- Turns about x in a robot's elbow, carries the wrist and encloses its two motors. Datum: roll axis y = z = 0, elbow axis x = 0 (mm).
- Rear: Ø110 bearing and sleeve seat, shoulder at x = 142. A gear bolts on at x = 123.5 by eight M5 on Ø96 and a Ø5 dowel at (y, z) = (18.4, 44.3).
- Front, x = 472: wrist by M5 at (y, z) = (−62, ±45), (−38, ±42); Ø5 dowels at (−50, ±43).
- The wrist's motors slide in from the front, back to x = 229, within y −90 to −34, z ±36.
- Side cover on y = −90: six M4 at x = 176, 300, 338, z = ±42.
- A fixed Ø52 hose tube runs on the axis to x = 376. Two Ø6 leads wind round it and enter the motor space by M12 × 1.5 glands.
- Underside, z = −51: four M5 for the user's equipment at x = 210, 290, y = −52, −12. In the motor space, on y = −32: two M5 for the leads' clips at (x, z) = (228, −15), (246, −19).
- Peaks: 300 N·m bending, 110 N·m twist. Height at most 120 ahead of x = 180. Coolant mist. 2,000 a year.

The forearm is two rooms side by side: an open one for hose tube and leads, and a sealed one for the motors. A gravity die casting in A356-T6 forms each round a core of its own, is light at the end of the arm, and suits 2,000 a year.

- A wall 6.5 mm thick, and 4.5 where the hose tube passes closest, parts the rooms and takes the glands.
- Two equipment holes, at y = −52, lie over the motor room. The plain side wall would give them 4.5 mm of thread and let coolant in, so they end blind in bosses 8 high inside it: 7 mm of thread, and 3 mm of metal beyond the drill's point. The bosses stay 2.5 mm clear of the motors' space.
- No equipment screw may reach more than 6 mm below its seat. The pair at y = −12 opens into the hose side, where a longer one can hit the leads.
- The two clip holes go through the parting wall. Their M5 × 8 screws reach 6 mm into it; a blind hole for that is 8.4 deep, and the hose tube leaves room for at most 9 mm of wall at the first. So these screws go in with thread sealant and stay in, and the closed room is tried for leaks through the cover's test hole.
- The motor room is 93 wide inside, but its mouth only 73. That leaves a land of about 14 mm each side for cover screws and gasket.
- The hose side stops at x = 385, just past the tube's end; only the motor box goes on to the wrist.
- There, side walls 5.3 thick give a section modulus of about 20 cm³. Even the full 300 N·m makes only 15 MPa.
- That last stretch is open at the side, and foam under the cover adds no stiffness. Its twist must be measured.
- One wrist dowel gets a hole, the other a slot.

CAD program (CadQuery, mm):

```python
"""Forearm."""

import math
import cadquery as cq

PITCH = {3: 0.5, 4: 0.7, 5: 0.8, 6: 1, 8: 1.25, 10: 1.5, 12: 1.75}
TAP_DRILL = {3: 2.5, 4: 3.3, 5: 4.2, 6: 5, 8: 6.8, 10: 8.5, 12: 10.2}
LEAD_IN = 0.5  # chamfer on every seat and spigot
STOCK = 3  # left on cast faces that are machined
DRAFT = math.tan(math.radians(2))
POINT = math.tan(math.radians(90 - 140 / 2))  # cone of the mill's drills
SLIP = 0.03  # clearance of a dowel across its slot
NIP = 0.2  # a clamp stands this far off its joint face, so that its screws load the bearing's ring


def way(side):
    """The direction "+X" ... "-Z"."""
    return cq.Vector(*((1 if side[0] == "+" else -1) * (axis == side[1]) for axis in "XYZ"))


def point(side, level, spot=(0, 0)):
    """level is the coordinate along the side's axis, spot the other two in their order."""
    k = "XYZ".index(side[-1])
    return cq.Vector(*spot[:k], level, *spot[k:2])


def on(side, level, spot=(0, 0), turn=0):
    """A place whose z points to that side."""
    across = (0, 1, 0) if side[1] == "X" else (1, 0, 0)
    plane = cq.Plane(point(side, level, spot), across, way(side))
    return cq.Location(plane) * cq.Location((0, 0, 0), (0, 0, 1), turn)


def polar(radius, angle, centre=(0, 0)):
    return (centre[0] + radius * math.cos(math.radians(angle)), centre[1] + radius * math.sin(math.radians(angle)))


def bolt_circle(diameter, count):
    return [polar(diameter / 2, 360 * k / count) for k in range(count)]


def grid(us, vs):
    return [(u, v) for u in us for v in vs]


def both(half):
    """The lower half of an outline or hole pattern, followed by its mirror image."""
    return [*half, *((u, -v, *rest) for u, v, *rest in reversed(half))]


def belt_arcs(discs):
    """Start, middle and end of each arc of a belt laid anticlockwise round discs (u, v, r)."""
    normals = []
    for a, b in zip(discs, [*discs[1:], discs[0]]):
        heading = math.atan2(b[1] - a[1], b[0] - a[0])
        normals.append(math.degrees(heading - math.acos((a[2] - b[2]) / math.dist(a[:2], b[:2]))))
    arcs = []
    for disc, first, last in zip(discs, [normals[-1], *normals], normals):
        span = (last - first) % 360
        arcs.append([polar(disc[2], first + span * share, disc) for share in (0, 0.5, 1)])
    return arcs


def corner_arcs(corners):
    """For each corner (u, v) or (u, v, r) of a polygon: the point, or start, middle and end of its fillet."""
    out = []
    for before, here, after in zip([corners[-1], *corners], corners, [*corners[1:], corners[0]]):
        if len(here) == 2:
            out.append([here])
            continue
        tip = cq.Vector(*here[:2])
        back, forth = ((cq.Vector(*p[:2]) - tip).normalized() for p in (before, after))
        half = math.acos(back.dot(forth)) / 2
        leg, sag = here[2] / math.tan(half), here[2] / math.sin(half) - here[2]
        out.append([(p.x, p.y) for p in (tip + back * leg, tip + (back + forth).normalized() * sag, tip + forth * leg)])
    return out


def outline(workplane, runs):
    """A closed wire of points and arcs, joined by lines."""
    wire = workplane.moveTo(*runs[0][0])
    for k, run in enumerate(runs):
        if k:
            wire = wire.lineTo(*run[0])
        if len(run) == 3:
            wire = wire.threePointArc(run[1], run[2])
    return wire.close()


def block(xs, ys, zs):
    """A box from the first to the second of each pair of coordinates."""
    (x0, x1), (y0, y1), (z0, z1) = xs, ys, zs
    return cq.Workplane("XY", origin=(x0, y0, z0)).box(x1 - x0, y1 - y0, z1 - z0, centered=False)


def spun(section, place):
    """A section of (radius, height) revolved about the z of a place."""
    solid = outline(cq.Workplane("XZ"), corner_arcs(section)).revolve(360, (0, 0), (0, 1))
    return solid.solids().val().moved(place)


def sunk(side, spots, top, steps):
    """The cutter's room at each spot, from steps of (radius, depth)."""
    section = [(0, -steps[0][1]), *((r, -depth) for r, depth in steps)]
    section += [(0, -steps[-1][1])] if steps[-1][0] else []
    return cq.Compound.makeCompound([spun(section, on(side, top, spot)) for spot in spots])


def drill(side, spots, d, top, floor, kind="point"):
    """A hole that ends in the drill's "point", is "flat" at its floor, or is "reamed" to H7."""
    r, depth = d / 2, abs(top - floor)
    ends = {
        "flat": [],
        "point": [(0, depth + r * POINT)],
        "reamed": [(r - 0.1, depth), (r - 0.1, depth + 1), (0, depth + 1 + (r - 0.1) * POINT)],
    }
    return sunk(side, spots, top, [(r, 0), (r, depth), *ends[kind]])


def tap(side, spots, m, top, depth, fine=0):
    """A metric tapped hole, drilled two pitches deeper. fine: its pitch, if that isn't the coarse one."""
    pitch = fine or PITCH[m]
    r, core = m / 2, (m - fine if fine else TAP_DRILL[m]) / 2
    drilled = depth + 2 * pitch
    steps = [(r, 0), (r, depth), (core, depth), (core, drilled), (0, drilled + core * POINT)]
    return sunk(side, spots, top, steps)


def spigot(side, d, top, floor, cleared):
    """A round boss with a lead-in, cleared out to a larger diameter."""
    r, out, depth = d / 2, cleared / 2, abs(top - floor)
    section = [(r - LEAD_IN, 0), (out, 0), (out, -depth), (r, -depth), (r, -LEAD_IN)]
    return spun(section, on(side, top))


def groove(side, d, top):
    """A face groove for an O-ring of bore d, in a joint that stands open by the nip."""
    r, floor = d / 2, NIP - FACE_DEPTH
    return spun([(r, floor), (r + FACE_WIDTH, floor), (r + FACE_WIDTH, 0), (r, 0)], on(side, top))


FACE_DEPTH = 1.15
FACE_WIDTH = 2
BEARING_BORE = 110  # crossed-roller bearing RB11012, 110 x 135 x 12
DOWEL_D, DOWEL_LENGTH = 5, 12
DOWEL_HOLE = DOWEL_LENGTH / 2 + 1
PAIR_TRAVEL = 2

ROOT_FACE = 123.5
ROOT_FLANGE = 142
ROOT_RADIUS = 69
FOREARM_SIDE, FOREARM_HALF, BOX_REAR, TUBE_END, FOREARM_END = -90, 52, 164, 385, 472
MOTOR_PLATE = 8
BAY_FLOOR, BAY_HALF, BAY_MOUTH, BAY_REAR, BAY_FRONT = -32, 46.5, 36.5, 184, 453
BAY_WALL = 6.5
GUIDE_D, GUIDE_END = 52, 376  # a tube parts the user's hoses from the wrist motors' leads
J4_GEAR_SCREWS = bolt_circle(96, 8)
J4_GEAR_DOWEL = polar(48, 67.5)
FOREARM_COVER_SCREWS = grid((176, 300, 338, FOREARM_END + MOTOR_PLATE / 2), (-42, 42))  # the last pair goes into the wrist's motor plate, which bolts on at the front
OUTER_WRIST_SCREWS, WRIST_SCREWS = grid([-62], (-45, 45)), grid([-38], (-42, 42))
WRIST_DOWELS = [(-50, -43), (-50, 43)]
EQUIPMENT_HOLES = grid((210, 290), (-52, -12))
EQUIPMENT_BOSS = 8  # height of the bosses in which the holes over the motor bay end blind
BAY_CLIPS, GLANDS = [(228, -15), (246, -19)], [(296, -27), (326, -27)]  # power and encoders


def forearm_skin():
    side, rear, front = FOREARM_SIDE - STOCK, ROOT_FACE - STOCK, FOREARM_END + STOCK
    half, lean = FOREARM_HALF + 1, 0.6 * DRAFT
    section = both([(side, -half - side * lean, 5), (0, -half), (38, -half + 1.5, 14), (52, -24, 20)])
    plan = [(BOX_REAR + 1, side - 1), (front, side - 1), (front + 1.5, -26), (TUBE_END + 6, -26, 6), (TUBE_END, 58),
            (ROOT_FLANGE + 12, 58), (ROOT_FLANGE + 10, -50)]
    root = [(0, rear - 1.5), (62, rear), (62, ROOT_FLANGE - 2), (ROOT_RADIUS, ROOT_FLANGE - 1.5),
            (ROOT_RADIUS, ROOT_FLANGE + 16, 8), (52, ROOT_FLANGE + 34, 40), (34, ROOT_FLANGE + 95), (0, ROOT_FLANGE + 95)]
    return (
        outline(cq.Workplane("YZ", origin=(ROOT_FLANGE + 8, 0, 0)), corner_arcs(section))
        .extrude(front - ROOT_FLANGE)
        .intersect(outline(cq.Workplane("XY", origin=(0, 0, -60)), corner_arcs(plan)).extrude(120))
        .union(spun(root, on("+X", 0, turn=180)))
    )


def forearm_room():
    root = [(0, 114), (38, 114), (38, 141), (57, 146, 4), (57, 157, 6), (43, 174, 10), (42, 196, 5), (24, 202), (0, 202)]
    wall = block((BAY_REAR - BAY_WALL, 220), (-70, BAY_FLOOR + BAY_WALL), (-60, 60)).edges("|Z").fillet(10)
    discs = both([(BAY_FLOOR + BAY_WALL + 8, -38, 8), (25, -35, 10), (31, -19, 14)])
    tube = outline(cq.Workplane("YZ", origin=(190, 0, 0)), belt_arcs(discs)).extrude(TUBE_END + 12 - 190)
    guide = cq.Workplane("YZ", origin=(BOX_REAR, 0, 0)).circle((GUIDE_D + 3) / 2).extrude(GUIDE_END + 4 - BOX_REAR)
    bay = block((BAY_REAR, BAY_FRONT), (FOREARM_SIDE + 11.5, BAY_FLOOR), (-BAY_HALF, BAY_HALF)).edges("|X").fillet(4)
    boss = [(0, -1), (8, -1), (7.7, EQUIPMENT_BOSS, 2), (0, EQUIPMENT_BOSS)]
    bosses = cq.Compound.makeCompound([spun(boss, on("+Z", -BAY_HALF, spot)) for spot in EQUIPMENT_HOLES[::2]])
    mouth = block((BAY_REAR, BAY_FRONT), (FOREARM_SIDE - 6, -60), (-BAY_MOUTH, BAY_MOUTH)).edges("|Y").fillet(6)
    front = (
        block((BAY_FRONT - 10, FOREARM_END + 8), (FOREARM_SIDE - 6, BAY_FLOOR), (-BAY_MOUTH, BAY_MOUTH))
        .edges("|X")
        .fillet(3)
    )
    return (
        cq.Workplane(obj=spun(root, on("+X", 0, turn=90)))
        .cut(wall)
        .union(tube)
        .union(guide)
        .union(bay)
        .cut(bosses)
        .union(mouth)
        .union(front)
    )


forearm = forearm_skin().cut(forearm_room())

# cover face and motor bay
forearm = (
    forearm
    .cut(block((BOX_REAR - 5, FOREARM_END + 5), (FOREARM_SIDE - STOCK - 1, FOREARM_SIDE), (-55, 55)))
    .cut(tap("-Y", FOREARM_COVER_SCREWS[:-2], 4, FOREARM_SIDE, 8))
    .cut(tap("-Y", BAY_CLIPS, 5, BAY_FLOOR, 10))  # through the wall; their screws are set in sealant
    .cut(drill("-Y", GLANDS, 18, BAY_FLOOR, BAY_FLOOR + 1, "flat"))
    .cut(tap("-Y", GLANDS, 12, BAY_FLOOR + 1, BAY_WALL + 3, 1.5))
)

# root
forearm = (
    forearm
    .cut(block((ROOT_FACE - 6, ROOT_FACE), (-66, 66), (-66, 66)))
    .cut(spigot("-X", BEARING_BORE, ROOT_FACE, ROOT_FLANGE, 146))
    .cut(groove("-X", 82, ROOT_FACE))
    .cut(tap("-X", J4_GEAR_SCREWS, 5, ROOT_FACE, 13))
    .cut(drill("-X", [J4_GEAR_DOWEL], DOWEL_D, ROOT_FACE, ROOT_FACE + DOWEL_HOLE, "reamed"))
)

# wrist face: a reamed hole places the mating piece, and a slot that points at the hole clocks it
dowel_slot = (
    cq.Workplane("YZ", origin=(FOREARM_END, 0, 0))
    .pushPoints(WRIST_DOWELS[1:])
    .slot2D(PAIR_TRAVEL + DOWEL_D + SLIP, DOWEL_D + SLIP, 90)
    .extrude(-DOWEL_HOLE)
)
forearm = (
    forearm
    .cut(block((FOREARM_END, FOREARM_END + 6), (-95, -20), (-55, 55)))
    .cut(tap("+X", OUTER_WRIST_SCREWS + WRIST_SCREWS, 5, FOREARM_END, 13))
    .cut(drill("+X", WRIST_DOWELS[:1], DOWEL_D, FOREARM_END, FOREARM_END - DOWEL_HOLE, "reamed"))
    .cut(dowel_slot)
)

# equipment holes, and one of the two dimples that stand abreast when their axis is at zero
forearm = (
    forearm
    .cut(drill("-Z", EQUIPMENT_HOLES, 12, -FOREARM_HALF - 3, 1 - FOREARM_HALF, "flat"))
    .cut(tap("-Z", EQUIPMENT_HOLES, 5, 1 - FOREARM_HALF, 7))
    .cut(drill("-Z", [(ROOT_FLANGE + 4, 0)], 2, -ROOT_RADIUS - 0.5, -ROOT_RADIUS + 0.7))
)

result = forearm
```
